For the two right-hand arms of a spraying drone we need 200 tubes a year, each carrying a rotor that pulls up with 177 N at most. Measured inward from the rotor's axis, a clamp of 40 mm bore holds the tube from 57 mm to 39 mm beyond the axis, and power leads come down through a 20 mm hole in its top at 4 mm. At the other end, a hinge spigot turned to suit the tube's bore fills it from 664 to 606 mm; it has M3 threads on both sides at 626 mm, on a line 13.5 degrees from vertical, leaning forward at the top. A lamp plugs the outer end. Wash water finds its way in, hirers bend arms, and a cheap replacement matters more than the last 100 g.

Carbon tube would be lighter, but the brief puts cheap replacement first, so this is sawn 6061-T6 stock, 40 mm outside with a 1.5 mm wall and 703 mm long. It weighs about 0.34 kg.

The worst clear section is where the spigot ends: 177 N x 606 mm over 1,683 mm³ gives 64 MPa. The tip then rises about 6 mm. The two 3.4 mm screw holes lie near the top and bottom, where bending is greatest, and the net section there sees about 75 MPa even without help from the spigot. 6061-T6 yields near 275 MPa, which leaves room for the stress peak at the holes.

The 20 mm lead hole sits inside the clamp, almost under the rotor, where the moment is small. A 4 mm hole underneath, 85 mm in from the rotor, lets water out. All holes are drilled in one jig, which keeps the 13.5 degrees true to the lead hole.

The model, in CadQuery:

```python
"""Right arm tube."""

import cadquery as cq

SIDE_REACH = 718  # fold to rotor
FOLD_TILT = 13.5  # front arms fold back and up, rear arms forward and down
TUBE_D, TUBE_WALL = 40, 1.5
TUBE_START = 54
TUBE_SCREW_Z = 92
CLAMP_X = (-57, 39)
LEAD_X, LEAD_D = -4, 20  # way of the leads into the tube
DRAIN_X = -85  # each tube drains here, and the nose tube takes the camera's lead in

start = TUBE_START - SIDE_REACH

tube = (
    cq.Workplane("YZ", origin=(start, 0, 0))
    .circle(TUBE_D / 2)
    .circle(TUBE_D / 2 - TUBE_WALL)
    .extrude(CLAMP_X[1] - start)
)

lead = cq.Workplane("XY").center(LEAD_X, 0).circle(LEAD_D / 2).extrude(TUBE_D)
screws = (
    cq.Workplane("XY")
    .center(TUBE_SCREW_Z - SIDE_REACH, 0)
    .circle(3.4 / 2)
    .extrude(TUBE_D, both=True)
    .rotate((0, 0, 0), (1, 0, 0), FOLD_TILT)
)
drain = cq.Workplane("XY").center(DRAIN_X, 0).circle(4 / 2).extrude(-TUBE_D)

result = tube.cut(lead).cut(screws).cut(drain)
```
